We need a grip for the operator's second hand on a heated rubber extruder gun. Measure outward from the seat on the barrel, along the handle's axis.

A steel stud carries the grip and stays in it for good. It has a 17 mm collar from 0 to 6, then a knurled shank, 11 across, to 24, with a groove 9 across from 14 to 17. The gun's perforated guard crosses the stud with its outer face at 5.5, and can reach 110 °C; the stud gets hot as well.

The operator pushes sideways with 150 N, centred about 60 from the seat, often in gloves and with oily hands. The hand must not slide onto the guard. The whole grip is screwed in by hand, so it must not turn on the stud. Beyond the guard there is free space. 1,200 a year.

Glass-filled nylon, PA6-GF30, insulates the hand and stands the heat of stud and guard. It is moulded round the stud, so the plastic locks into knurl and groove and can neither turn nor pull off.

A flange 64 across starts at 7, which is 1.5 clear of the guard, and stands 18 proud of the 28 mm grip. The handle ends at 107, which leaves about 95 for a gloved hand, and the end flares to 31.

A solid grip would sink and cool slowly. A sliding core hollows it from the open end, leaving a grip wall of about 2.3 to 3.2 and a 17 mm hub with 3 mm of plastic round the shank. The push tips the grip with about 7.7 N m, which the 3.5 mm floor between tube and hub takes at roughly 9 MPa of shear.

The mould parts along the axis. The fine grip grooves, 0.2 deep, keep off the parting line.

The part in build123d (millimetres):

```python
"""Side handle. Along z from its stud's seat; moulded over that stud."""

from math import cos, radians, sin
from build123d import *

HANDLE_L, FLANGE_D, FLANGE_AT, GRIP_D, GRIP_STEP_AT, BELL_D = 107, 64, 7, 28, 63, 31
ROOT_COLLAR_D, ROOT_COLLAR_END, GROOVE_D, GROOVE_DEPTH, GROOVE_ANGLES = 30, 16, 8, 0.2, range(30, 151, 15)
HANDLE_NECK_D, HUB_D, HUB_END, HOLLOW_D = 17, 17, 27, 21.6
HANDLE_THREAD_L, HANDLE_RELIEF, HANDLE_COLLAR_L = 12, (6.4, 2), 6  # M8; the stud's steel collar takes the preload
ANCHOR_D, ANCHOR_END, ANCHOR_GROOVE_D, ANCHOR_GROOVE_AT, ANCHOR_GROOVE_W = 11, 24, 9, 14, 3  # knurled


def polar(radius, angle):
    return radius * cos(radians(angle)), radius * sin(radians(angle))


def make_handle_stud():
    """Along z from its seat on the barrel."""
    (relief, relief_l), anchor, groove = HANDLE_RELIEF, ANCHOR_D / 2, ANCHOR_GROOVE_D / 2
    with BuildPart() as stud:
        with BuildSketch(Plane.XZ) as section:
            Polygon((0, -HANDLE_THREAD_L), (3, -HANDLE_THREAD_L), (8 / 2, 1 - HANDLE_THREAD_L), (8 / 2, -relief_l), (relief / 2, -relief_l), (relief / 2, 0), (HANDLE_NECK_D / 2, 0),
                    (HANDLE_NECK_D / 2, HANDLE_COLLAR_L), (anchor, HANDLE_COLLAR_L), (anchor, ANCHOR_GROOVE_AT), (groove, ANCHOR_GROOVE_AT), (groove, ANCHOR_GROOVE_AT + ANCHOR_GROOVE_W),
                    (anchor, ANCHOR_GROOVE_AT + ANCHOR_GROOVE_W), (anchor, ANCHOR_END), (0, ANCHOR_END), align=None)
            fillet(section.vertices().sort_by_distance((anchor, HANDLE_COLLAR_L))[0], 0.4)
        revolve(axis=Axis.Z)
    return stud.part


neck, collar, grip, hollow = HANDLE_NECK_D / 2, ROOT_COLLAR_D / 2, GRIP_D / 2, HOLLOW_D / 2
with BuildPart() as handle:
    with BuildSketch(Plane.XZ) as section:
        Polygon((0, HANDLE_COLLAR_L), (neck, HANDLE_COLLAR_L), (neck, FLANGE_AT), (FLANGE_D / 2, FLANGE_AT + 1.6), (FLANGE_D / 2, FLANGE_AT + 3.4), (collar, FLANGE_AT + 4.6),
                (collar, ROOT_COLLAR_END), (grip, ROOT_COLLAR_END + 1), (grip, GRIP_STEP_AT - 0.7), (grip + 0.5, GRIP_STEP_AT), (grip, GRIP_STEP_AT + 0.7), (grip, HANDLE_L - 7),
                (BELL_D / 2, HANDLE_L - 3), (BELL_D / 2, HANDLE_L), (hollow + 2.2, HANDLE_L), (hollow + 0.9, HANDLE_L - 5), (hollow, FLANGE_AT + 3.5), (HUB_D / 2 + 0.3, FLANGE_AT + 3.5),
                (HUB_D / 2, HUB_END), (0, HUB_END), align=None)
        fillet(section.vertices().sort_by_distance((collar, FLANGE_AT + 4.6))[0], 2)
        fillet(section.vertices().sort_by_distance((BELL_D / 2, HANDLE_L))[0], 1.5)
        fillet(section.vertices().filter_by_position(Axis.Y, FLANGE_AT + 3.45, FLANGE_AT + 3.55), 0.6)
    revolve(axis=Axis.Z)
    for start, end in ((ROOT_COLLAR_END + 3, GRIP_STEP_AT - 2), (GRIP_STEP_AT + 2, HANDLE_L - 9)):  # fine grooves, which keep off the mould's parting
        with BuildSketch(Plane.XY.offset(start)):
            with Locations(*[polar(grip + GROOVE_D / 2 - GROOVE_DEPTH, side * a) for side in (-1, 1) for a in GROOVE_ANGLES]):
                Circle(GROOVE_D / 2)
        extrude(amount=end - start, mode=Mode.SUBTRACT)
    add(make_handle_stud(), mode=Mode.SUBTRACT)

result = handle.part
```
